A robot's cables rise through the hollow reducer of its vertical axis. This part shields them from the turning gear and keeps the reducer's oil out of the cable way. It turns with the frame above; the base below stands still.

Heights are measured down from the frame's machined top face:

- Frame: a 90 mm H7 seat from 0 to 23, and six M6 threads on a 112 mm circle. The machined face is 131 mm across.
- Reducer's input gear: 96 mm bore around this part, turning faster than it.
- Base: a radial shaft seal for a 90 mm shaft, from 195 to 203.
- The base's deck ends at 220; do not reach below it.
- Cables: a bundle 52 mm wide, which twists 170° each way.
- Speed at the seal 110°/s, in oil.
- 400 a year.

One diameter serves both the frame's seat and the seal, so the tube is a plain cylinder of 89.96 mm with a flange on top. It clears the input gear's bore by 3 mm all round.

The bore is 76 mm. That leaves the 52 mm bundle room to twist and gives a 7 mm wall. Both ends of the bore have 2.5 mm chamfers, since the cables rub there on every turn.

The tube ends 216 mm below the frame's face. This is 13 mm past the seal and 4 mm short of the deck's underside. A 2 mm chamfer on the outside leads the lip on.

The flange is 128 mm across and 5 mm thick, just wide enough for the six screw heads. It is set in flange sealant, since splashed oil can creep up through the gap in the frame's seat.

C45 is turned from hollow bar. It takes a hardened land, which is plunge-ground so that no spiral marks pump oil past the lip. The tube is then zinc-plated with the land masked, since the lip would wear through the soft zinc and then leak.

The model, in OpenSCAD:

```openscad
// Cable tube. Guards the harness inside the vertical axis's reducer and keeps the oil from it.
//
// Here z points up from the underside of the base; the frame's machined top face is at z = 390 (FRAME_TOP).

$fn = 192;

eps = 0.5;

LEAD = 0.8;  // lead-in of seats and spigots
CLEARANCE_M6 = 6.6;

SEAL_90 = [90, 110, 8];
DECK_UNDER = 170;
FRAME_TOP = 390;

// cable tube screws
TUBE_BOLTS_PCD = 112;
TUBE_BOLTS_COUNT = 6;
TUBE_BOLTS_GRIP = 5;  // the thickness under the heads

r = SEAL_90[0] / 2 - 0.02;
top = FRAME_TOP + TUBE_BOLTS_GRIP;
bottom = DECK_UNDER + 4;
bore_r = 38;
flange_r = 64;
bore_chamfer = 2.5;
end_chamfer = 2;

module ring(pcd, count, first = 0) {
    for (k = [0 : count - 1])
        rotate([0, 0, first + 360 * k / count])
            translate([pcd / 2, 0, 0])
                children();
}

module tube() {
    rotate_extrude()
        polygon([
            [bore_r, bottom + bore_chamfer],
            [bore_r + bore_chamfer, bottom],
            [r - end_chamfer, bottom],
            [r, bottom + end_chamfer],
            [r, FRAME_TOP],
            [flange_r, FRAME_TOP],
            [flange_r, top - LEAD],
            [flange_r - LEAD, top],
            [bore_r + bore_chamfer, top],
            [bore_r, top - bore_chamfer]
        ]);
}

difference() {
    tube();

    // Clearance holes
    translate([0, 0, FRAME_TOP - eps])
        ring(TUBE_BOLTS_PCD, TUBE_BOLTS_COUNT)
            cylinder(d = CLEARANCE_M6, h = TUBE_BOLTS_GRIP + 2 * eps);
}
```
